- Stands under the front bearing of a roller drive and holds it at height. Needed: 300 a year.
- Datum: top face of the foot plate that it is welded to. The plate is 5 mm thick with a 12.2 mm hole.
- Above: a rod end with an M14 × 2 stem. Its eye's centre is at 95, and the stem is threaded from 71 down to its end at 35.
- Height is corrected in half turns of the stem, 1 mm each, so the stem needs some spare depth.
- Load at the eye: 2.3 kN down and up to 0.86 kN sideways, either way.
- Workshop with dust and spatter.

At the foot the side force bends the post with 0.86 kN × 95 mm = 82 N m. A solid 20 mm section has 785 mm³, so it sees 104 MPa, well within S235. That steel also welds without preheating.

The post is turned from bar, 51 mm high, which leaves 16 mm of the stem in the thread. The tapping goes 24 mm deep, so the stem can be screwed 8 mm further down. The drill stops at 32 mm, which keeps the bottom 15 mm or so solid where bending is greatest.

Around the thread 3 mm of wall is left. At the thread's lower end the moment is 0.86 × 68 = 58 N m over 597 mm³, or 98 MPa, so the hollow part is no weaker than the foot.

A 12 mm spigot, 4 long, centres the post in its plate and stays above the underside.

The model, in CadQuery:

```python
"""Post."""

import math
import cadquery as cq

LEAD_IN = 0.5
STUB_THREAD = 14
STUB_PITCH = 2
POST_D, POST_H = 20, 51
POST_SPIGOT_D, POST_SPIGOT_L, POST_TAP_DEPTH, POST_DRILL_DEPTH = 12, 4, 24, 32

drill = (STUB_THREAD - STUB_PITCH) / 2
floor = POST_H - POST_DRILL_DEPTH

spigot = (
    cq.Workplane("XY")
    .circle(POST_SPIGOT_D / 2)
    .extrude(-POST_SPIGOT_L)
    .faces("<Z")
    .edges()
    .chamfer(LEAD_IN)
)

bore = (
    cq.Workplane("XZ")
    .polyline([
        (0, POST_H),
        (STUB_THREAD / 2, POST_H),
        (STUB_THREAD / 2, POST_H - POST_TAP_DEPTH),
        (drill, POST_H - POST_TAP_DEPTH),
        (drill, floor),
        (0, floor - drill / math.tan(math.radians(59))),
    ])
    .close()
    .revolve(360, (0, 0, 0), (0, 1, 0))
)

post = (
    cq.Workplane("XY")
    .circle(POST_D / 2)
    .extrude(POST_H)
    .faces(">Z")
    .edges()
    .chamfer(LEAD_IN)
    .union(spigot)
    .cut(bore)
)

result = post
```
